A crawler's hydraulic track drive needs a mount on the end of its track frame. From the drive's axis, the frame ends 225 mm ahead, and the drive comes in from the outboard side with a 180 mm spigot, a 244 mm flange and nine M14 threads on a 220 mm circle, one of them straight ahead; its seat must lie 72 mm inboard of the track's middle and square to the axis. The track passes round at 174 mm radius, a 6 mm motor guard stands on the inboard face, and two horizontal braces, at least 61 mm above and below the axis, meet the outboard face up to 120 mm ahead of it. The mount takes 4.7 kNm of torque and up to 66 kN of forward track pull, outdoors, and 240 a year are needed.

I cut the plate from 20 mm S355 by plasma and weld it to the frame. Its rear is a 138 mm radius, which leaves 36 mm to the track, and it tapers by 6 degrees a side to 230 mm high at the frame. The guard follows the same outline.

The drive needs a true seat, so a 250 mm spot face, 2 mm deep, leaves 18 mm under the flange and stops short of the braces. The 180 mm bore has a 0.8 mm lead-in on the side from which the spigot enters. Nine 15.5 mm holes take the M14 bolts; the torque puts 4,700 / 0.11 / 9 = 4.7 kN on each.

Bore, face and holes are finished while the plate is loose, held through three 6.6 mm fixture holes and, as these all lie ahead of the spot face, by edge clamps round the rear. That avoids putting a whole frame on a boring mill, but the welding jig must then locate the plate by its bore and face.

CAD program (OpenSCAD, mm):

```openscad
/*
Motor plate.

The origin is on the drive's axis in the inboard face, 90 mm inboard of the track's middle; x runs rearward, z outboard.
*/

$fn = 180;

LEAD_IN = 0.8;
SPROCKET_Y = 865;
FRAME_REAR = 640;
GUARD_R = 138;
GUARD_SLOPE = 6;
MOTOR_PLATE_T = 20;
GUARD_L = SPROCKET_Y - FRAME_REAR;
GUARD_LEG = (GUARD_L - GUARD_R * sin(GUARD_SLOPE)) / cos(GUARD_SLOPE);
FIXTURE_HOLE_D = 6.6;
FIXTURE_HOLES = [[-145, 0], [-200, -35], [-200, 35]];  // in the motor plate
DRIVE_SPIGOT = 180;
DRIVE_PCD = 220;
DRIVE_BOLTS = 9;
SPOT_FACE_D = 250;
SPOT_FACE = 2;
BOLT_HOLE = 15.5;
DRIVE_TILT = 180 / DRIVE_BOLTS;  // half a hole pitch, so that one hole lies straight ahead
eps = 0.01;

// About the drive's axis, x rearward: round behind, tapering toward the front.
module guard_sketch() {
    c = cos(GUARD_SLOPE);
    s = sin(GUARD_SLOPE);
    knee = [-GUARD_R * s, GUARD_R * c];
    tip = knee - GUARD_LEG * [c, s];
    hull() {
        circle(r = GUARD_R);
        polygon([knee, tip, [tip[0], -tip[1]], [knee[0], -knee[1]]]);
    }
}

module through_hole(d) {
    translate([0, 0, -eps])
        cylinder(d = d, h = MOTOR_PLATE_T + 2 * eps);
}

difference() {
    linear_extrude(height = MOTOR_PLATE_T)
        guard_sketch();

    translate([0, 0, MOTOR_PLATE_T - SPOT_FACE]) {
        cylinder(d = SPOT_FACE_D, h = SPOT_FACE + eps);
        translate([0, 0, -LEAD_IN])
            cylinder(r1 = DRIVE_SPIGOT / 2, r2 = DRIVE_SPIGOT / 2 + LEAD_IN + eps, h = LEAD_IN + eps);
    }
    through_hole(DRIVE_SPIGOT);

    for (i = [0 : DRIVE_BOLTS - 1])
        rotate([0, 0, DRIVE_TILT + i * 360 / DRIVE_BOLTS])
            translate([DRIVE_PCD / 2, 0, 0])
                through_hole(BOLT_HOLE);

    for (p = FIXTURE_HOLES)
        translate(p)
            through_hole(FIXTURE_HOLE_D);
}
```
